The last pinion of a servo's gear train: it drives the output wheel, which has 32 teeth of module 0.5, no profile shift and a 16.95 mm tip. The centres are 10.7 mm apart and the ratio is 3.2.

Measure from the lower face of that wheel, which is 4.3 mm thick. Your pinion turns on a fixed, hardened 2.25 mm pin, between a gear ending at −0.1 mm and a bush starting at 7.4 mm. It is driven by a wheel 2.5 mm thick lying from 4.7 to 7.2 mm, whose hole will be made to suit your part.

At stall it passes 1.35 N·m, and the pin takes about 700 N. It turns at up to 270 rpm in grease. The shop grinds no bore under 3 mm. Make 50,000 a year.

The ratio gives 10 teeth. That few would be undercut, so they get a profile shift of 0.42.

The driving wheel starts only 0.4 mm above the output wheel, too little for a hob to run out if pinion and driving wheel were one piece. The pinion is therefore a separate part, hobbed along its whole length. Over 2.6 mm at one end its teeth are turned down to 5.0 mm. This stub presses into a toothed hole, so the 1.35 N·m goes through teeth rather than friction. It stands 0.1 mm out of the wheel and takes the end thrust.

Total length is 7.3 mm, which leaves 0.1 mm at each end. On the pin, 700 N / (2.25 × 7.1) is 44 MPa.

16MnCr5 is case-hardened on the working teeth. The bore can't be ground afterwards, so it is reamed to 2.29 mm. That gives 0.04 mm of play, about half of which remains where the wheel squeezes the stub.

The part in FreeCAD (millimetres):

```python
"""Third pinion, drawn upside down: z = 0 is the free end of its stub, 7.3 mm above the output wheel's lower face, and z runs down to that face."""

import math
import FreeCAD as App
import Part
from FreeCAD import Vector

CASE_TOP = 23.8
REBATE = 1.2
PINION_3 = dict(module=0.5, teeth=10, shift=0.42, tip=6.35)
BACKLASH = 0.02  # off each tooth
STUB_3 = (5, 4.4)
CLOSE_FIT = 0.01
BREAK = 0.1
DECK_Z, DECK_T = CASE_TOP - REBATE, 2
DECK_TOP = DECK_Z + DECK_T
END_PLAY = 0.1
FACE_GAP = 0.4
PROUD = 0.1  # a stub stands out of its wheel, and bears the thrust
PIN_D = 2.25
CLOSURE = 0.02  # a pinion's bore closes by so much where its wheel is pressed on
PIN_BORE = PIN_D + 2 * CLOSE_FIT + CLOSURE
WHEEL_1_T, WHEEL_2_T, WHEEL_3_T, OUTPUT_T = 1.2, 1.5, 2.5, 4.3
GEAR_1_Z = DECK_TOP + END_PLAY
WHEEL_2_Z = GEAR_1_Z + PROUD + WHEEL_1_T + FACE_GAP
GEAR_3_Z = WHEEL_2_Z + WHEEL_2_T + FACE_GAP
OUTPUT_TOP = GEAR_3_Z + OUTPUT_T
WHEEL_3_Z = OUTPUT_TOP + FACE_GAP
COVER_BUSH_Z = WHEEL_3_Z + WHEEL_3_T + PROUD + END_PLAY
PINION_3_L = COVER_BUSH_Z - END_PLAY - GEAR_3_Z


def polar(r, angle):
    return Vector(r * math.cos(angle), r * math.sin(angle), 0)


def section(points, x=0):
    """Half section (radius, z) about the upright axis at x, to be revolved."""
    corners = [Vector(x + r, 0, z) for r, z in points]
    return Part.Face(Part.makePolygon(corners + corners[:1]))


def root_d(gear):
    return gear["module"] * (gear["teeth"] - 2.5 + 2 * gear["shift"])


def toothed(gear, tip=None, root=None, thinned=BACKLASH):
    """Involute outline with a tooth on +x; tip and root cut it to other diameters."""
    m, z, angle = gear["module"], gear["teeth"], math.radians(20)
    r_tip, r_root, r_base = (tip or gear["tip"]) / 2, (root or root_d(gear)) / 2, m * z / 2 * math.cos(angle)
    involute = lambda a: math.tan(a) - a
    half_pitch = (math.pi / 2 + 2 * gear["shift"] * math.tan(angle) - thinned / m) / z
    half = lambda r: half_pitch + involute(angle) - involute(math.acos(min(r_base / r, 1)))
    r_form = r_root + gear.get("round_root", 0)
    r_foot = max(r_form, r_base)
    radii = [r_foot + (r_tip - r_foot) * (k / 4) ** 1.5 for k in range(5)]
    pitch = 2 * math.pi / z
    tooth = []
    for side in (-1, 1):
        flank = Part.BSplineCurve()
        flank.interpolate([polar(r, side * half(r)) for r in radii])
        tooth.append(flank.toShape())
        if r_form < r_foot:
            tooth.append(Part.makeLine(polar(r_form, side * half(r_foot)), polar(r_foot, side * half(r_foot))))
    tooth.append(Part.Arc(*[polar(r_tip, side * half(r_tip)) for side in (-1, 0, 1)]).toShape())
    tooth.append(
        Part.Arc(polar(r_form, half(r_foot)), polar(r_root, pitch / 2), polar(r_form, pitch - half(r_foot))).toShape()
    )
    edges = [edge.rotated(Vector(0, 0, 0), Vector(0, 0, 1), 360 * k / z) for k in range(z) for edge in tooth]
    return Part.Face(Part.Wire(Part.sortEdges(edges)[0]))


def bore(d, z0, z1):
    """Half section of a through bore with both mouths broken."""
    r = d / 2
    return [(0, z0), (r + BREAK, z0), (r, z0 + BREAK), (r, z1 - BREAK), (r + BREAK, z1), (0, z1)]


gear = PINION_3
length = PINION_3_L
bore_d = PIN_BORE
stub = STUB_3
stub_l = WHEEL_3_T + PROUD

part = toothed(gear).extrude(Vector(0, 0, length))
if stub:
    ring = Part.makeCylinder(gear["tip"], stub_l).cut(Part.makeCylinder(stub[0] / 2, stub_l))
    # half a pitch round, so that the seam falls between two teeth
    ring.rotate(Vector(0, 0, 0), Vector(0, 0, 1), 180 / gear["teeth"])
    part = part.cut(ring)
part = part.cut(section(bore(bore_d, 0, length)).revolve(Vector(0, 0, 0), Vector(0, 0, 1), 360))

result = part
Part.show(result)
```
